- Job: on a lift carriage, trips a limit switch near each end of travel.
- Datum: the carriage's rear face and the cam's middle. Two 5.5 mm holes there, 20 mm above and below the middle, take screws from inside.
- Each switch has a 30 mm lever with a roller 18 mm across and 8 mm wide. The pivot is 45 mm off the face, and at rest the lever points straight at the face.
- With the carriage on its buffer, the pivot is level with a point 22 to 23 mm from the middle, toward the leading end.
- First contact (lever at 20 degrees): at least 35 mm before the buffer. Second (42 degrees): at least 15 mm before. The lever may turn 75 degrees.
- Speed 105 mm/s.
- Free depth 30 mm. 60 a year.

One symmetrical cam serves both switches. At rest the roller's edge is 6 mm off the carriage, so a cam 20 mm high lifts it by 14 mm. That turns the lever about 58 degrees, past both contacts and short of its limit.

The ramps rise from 4 to 20 mm over 35 mm, about 25 degrees, so the roller climbs and does not jam. With a length of 160 mm the first contact opens 41 mm before the buffer and the second about 18 mm before. The 90 mm flat between the ramps keeps them open while the buffer squashes.

The profile is cut by laser from 15 mm S235, which leaves 3.5 mm beside the roller on each side. Two M5 threads, 10 mm deep, enter the base below the flat, where the cam is full height. It is blackened, since paint would wear off under the roller.

The model, in build123d:

```python
"""Switch cam, lying on its side: x runs up the carriage from the cam's middle, and y runs out from the carriage's rear face."""

from build123d import *

CAM_L = 160
CAM_H = 20
CAM_RAMP = 35
CAM_T = 15
CAM_HOLES = 40
X, Y, Z = Vector(1, 0, 0), Vector(0, 1, 0), Vector(0, 0, 1)
CUT = Mode.SUBTRACT
PITCH = {4: 0.7, 5: 0.8, 6: 1, 8: 1.25, 10: 1.5, 12: 1.75, 16: 2}


def on(x, y, z, up=Z, along=None):
    """A place whose own z points along up, and its own x along along."""
    return Location(Plane((x, y, z), x_dir=along or (Y if abs(up.X) > 0.99 else X), z_dir=up))


def turned(outline, place=Location(), mode=Mode.ADD):
    """Revolves an outline of (diameter, z) about the z of place."""
    with BuildSketch(Plane(place * Plane.XZ.location)) as half:
        Polygon(*[(d / 2, z) for d, z in outline], align=None)
    revolve(half.sketch, Axis(place.position, Plane(place).z_dir), mode=mode)


def plate(outline, thick):
    with BuildSketch() as flat:
        Polygon(*outline, align=None)
    extrude(flat.sketch, amount=thick, dir=Z)


def blind_taps(d, deep, *places):
    """Tapped deep, drilled three pitches further."""
    core, floor = d - PITCH[d], deep + 3 * PITCH[d]
    for place in places:
        turned([(0, 0), (d, 0), (d, -deep), (core, -deep), (core, -floor), (0, -floor - 0.3 * core)], place, CUT)


with BuildPart() as cam:
    plate([(-CAM_L / 2, 0), (CAM_L / 2, 0), (CAM_L / 2, 4), (CAM_L / 2 - CAM_RAMP, CAM_H), (CAM_RAMP - CAM_L / 2, CAM_H), (-CAM_L / 2, 4)], CAM_T)
    blind_taps(5, 10, *[on(side * CAM_HOLES / 2, 0, CAM_T / 2, -Y) for side in (-1, 1)])

result = cam.part
```
